For as long as a motor runs, an electrician must be able to read its voltages, currents, speed and protection class on this part, in spite of dust and hose-downs. It goes on the motor's side, on two bosses with M3 threads, 64 mm apart lengthwise, whose faces stand 108.5 mm from the shaft axis; a cooling fin between them reaches 108 mm, and the screws have button heads 5.7 mm across and 1.65 mm high. Some of the 20,000 motors a year are mounted with this side down, on a base 112 mm from the axis, which neither plate nor screws may touch.

The base decides the thickness. Boss, plate and screw head add up to 108.5 + 1 + 1.65 = 111.15 mm, which leaves 0.85 mm; a 2 mm plate would put the heads at 112.15 mm, into the base. At 1 mm the plate is still stiff enough, since the fin lies 0.5 mm behind it and stops it from being pushed in.

With this side down, though, the plate's face is only 112 - 109.5 = 2.5 mm from the base, and nobody can read it. Each motor for such a mounting therefore comes with a second plate, made as this one and with the same data, and with two more M3 screws. The machine's builder fixes it in plain sight on the machine beside the motor, in two M3 threads 64 mm apart.

The plate is 76 x 41 mm, with 58 mm free between the screw heads for the data. They are engraved about 0.1 mm deep, in letters at least 2 mm high, since plain ink would wear off under wiping and hoses. That leaves 0.9 mm of sheet under the letters, which the program doesn't draw. The ends reach 6 mm past the hole centres, so the heads lie fully on the sheet. Holes of 3.4 mm give the M3 screws 0.4 mm of play for the spacing of the bosses. The corners have a 3 mm radius, so that they don't catch a hand or a cloth.

5052-H32 does not rust where it is scratched, and it can be anodised if its face must be harder against wiping. A flat part with two holes is pierced and blanked in one compound die; a laser then engraves the data, before the plate is fitted.

The part in FreeCAD (millimetres):

```python
"""Rating plate.

The origin is the middle of its back, which lies on the bosses, 108.5 mm from the shaft axis.
x runs lengthwise along the motor, and z points away from it.
The data are engraved 0.1 mm deep in the front after blanking, and are not drawn.
A motor mounted with this side down comes with a second plate, for the machine beside it.
"""

import FreeCAD as App
import Part
from FreeCAD import Vector

CLEAR = {3: 3.4, 4: 4.5, 5: 5.5, 6: 6.6, 8: 9}
PLATE_L = 76
PLATE_W = 41
PLATE_CORNER = 3
PLATE_T = 1
PLATE_SCREWS = 64
PLATE_HOLES = [(x * PLATE_SCREWS / 2, 0) for x in (-1, 1)]

plate = Part.makeBox(PLATE_L, PLATE_W, PLATE_T, Vector(-PLATE_L / 2, -PLATE_W / 2, 0))
corners = [
    e for e in plate.Edges
    if e.BoundBox.ZLength > PLATE_T / 2
]
plate = plate.makeFillet(PLATE_CORNER, corners)

holes = [
    Part.makeCylinder(CLEAR[3] / 2, PLATE_T + 2, Vector(x, y, -1))
    for x, y in PLATE_HOLES
]
plate = plate.cut(holes)

result = plate
Part.show(result)
```
